This bolt joins the two halves of hand hedge shears and is the axle on which they turn. Heights are from the underside of its head. First comes a nylon washer, 20 x 10.5 mm, up to 2 mm. The lower lever, with a 10.5 mm hole, reaches to 7.5, and two hardened blades with 10 mm bores reach to 10.5 and 13.5. The upper lever, to 19, has a slot 8.3 mm wide and 10.5 long. Above it are a thrust washer (8.4 mm bore) and disc springs up to 23.6, then a DIN 985 M8 lock nut, 8 mm high. A cap leaves room up to 33.4.

The springs press with 600 N. A thick stem near the pivot pushes the blades apart sideways with about 2.3 kN. Opening and closing must never turn the nut, and one spanner should undo it. We need 20,000 a year, for damp conditions.

A headed and threaded pin at 20,000 a year is a cold-heading job: 23MnB4 steel, thread rolled, hardened to class 10.9, shoulder ground and zinc plated.

The shoulder is 9.94 mm, so the blades fit on it with 0.06 mm of play. At 10.5 mm, where one blade slides on the other, it is fully round, and 2.3 kN over 78 mm² is only 30 MPa of shear. From 12.5 mm up, two flats 8 mm apart fit the upper lever's slot. The bolt therefore turns with that lever and the nut sees no rotation; the same flats hold the bolt while the nut is undone.

The head is 18 mm across and 3 mm high. It spreads 600 N over the nylon at about 3.6 MPa. The M8 thread starts at 19.5 mm, just above the upper lever, and the bolt ends at 33, which is 1.4 mm past the nut and still clear of the cap.

The part in CadQuery (millimetres):

```python
"""Pivot bolt."""

import cadquery as cq

BORE_D = 10
PIVOT_PLAY = 0.06
THREAD_D, PITCH, BOLT_L, SHOULDER_L, THREAD_FROM = 8, 1.25, 33, 18, 19.5
BOLT_HEAD_D, BOLT_HEAD_H = 18, 3
KEY_AF = 8
KEY_FROM = 12.5


def bolt_profile(shoulder_d, thread_d):
    """Radius and height, from the middle of the head to the tip."""
    head, run_out = BOLT_HEAD_D / 2, (THREAD_D - 0.65 * PITCH) / 2
    return [(0, -BOLT_HEAD_H), (head - 3, -BOLT_HEAD_H), (head, -BOLT_HEAD_H / 2), (head, 0), (shoulder_d / 2, 0),
            (shoulder_d / 2, SHOULDER_L - 0.5), (run_out, SHOULDER_L + 0.5), (run_out, THREAD_FROM - 0.3),
            (thread_d / 2, THREAD_FROM), (thread_d / 2, BOLT_L - 0.6), (run_out - 0.3, BOLT_L), (0, BOLT_L)]


bolt = (
    cq.Workplane("XZ")
    .polyline(bolt_profile(BORE_D - PIVOT_PLAY, THREAD_D))
    .close()
    .revolve(360, (0, 0, 0), (0, 1, 0))
)
key_flats = (
    cq.Workplane("XY")
    .workplane(offset=KEY_FROM)
    .circle(BORE_D)
    .rect(BORE_D, KEY_AF)
    .extrude(SHOULDER_L + 0.5 - KEY_FROM)
)

result = bolt.cut(key_flats)
```
